When a robot joint loses power, this pin rises and blocks a steel star on the motor shaft. All heights are from the top of the motor's rear plate, with the pin pushed down.

- Guides: 5 mm bores on one axis, from z = -6 to 0 and from z = 20.6 to 26.6
- Stroke: 2.5 mm upward
- A solenoid's 3 mm rod presses on the top end, at z = 23.6
- A spring of 7.2 mm outside diameter stands on the plate round the pin and lifts it; it needs 3 mm of height
- Star: 2 mm thick, from z = 5.5 to 7.5. Its arms end 3 mm from the pin's axis. They must pass when the pin is down and be caught when it is up
- An arm strikes with up to 280 N sideways
- A circuit board at z = 15 to 16.6 leaves a 7 mm hole
- 18,000 a year

The arms end 3 mm from the axis, so a plain 5 mm shank lets them pass with half a millimetre to spare. The catching is done by a collar, 11 mm across, which reaches 2.5 mm behind the arm tips. It lies from z = 3 to 5, just under the star, and the stroke lifts it exactly level. Its underside is also the spring's seat.

The shanks are 4.95 mm thick, for a sliding fit. The pin runs from z = -6 to 23.6, so at either end of the stroke at least 3 mm, chamfer included, stay in each guide.

Between the guides the blow bends it with 280 x 6.5 x 14.1 / 20.6 = 1,250 Nmm, about 105 MPa in the shank. Radii of 0.8 mm ease both roots of the collar. The small contact at the arm's corner is harder on it, so I turn the pin from 42CrMo4, harden and temper it, and grind both shanks.

The model, in CadQuery:

```python
"""Brake pin."""

import cadquery as cq

LEAD_IN = 0.5
SLIP = 0.025
PLATE = 4
PILLAR = 15
BOARD = 1.6
SPACER = 4
SINK = 3
STAR = 2
PIN = 5
PIN_COLLAR = 11
PIN_ROOT = 0.8
SPRING_LONG = 3


def brake_pin():
    """From the rear plate's top, drawn pushed down. Both ends stay in their guides over the whole stroke."""
    r, low, high = PIN / 2 - SLIP, -PLATE - 2, PILLAR + BOARD + SPACER + SINK
    collar = cq.Workplane("XY").workplane(offset=SPRING_LONG).circle(PIN_COLLAR / 2).extrude(STAR)
    roots = cq.selectors.BoxSelector(
        (-PIN / 2, -PIN / 2, SPRING_LONG - 1), (PIN / 2, PIN / 2, SPRING_LONG + STAR + 1), boundingbox=True
    )
    return (
        cq.Workplane("XY")
        .workplane(offset=low)
        .circle(r)
        .extrude(high - low)
        .faces("<Z or >Z")
        .edges()
        .chamfer(LEAD_IN)
        .union(collar)
        .edges(roots)
        .fillet(PIN_ROOT)
    )


result = brake_pin()
```
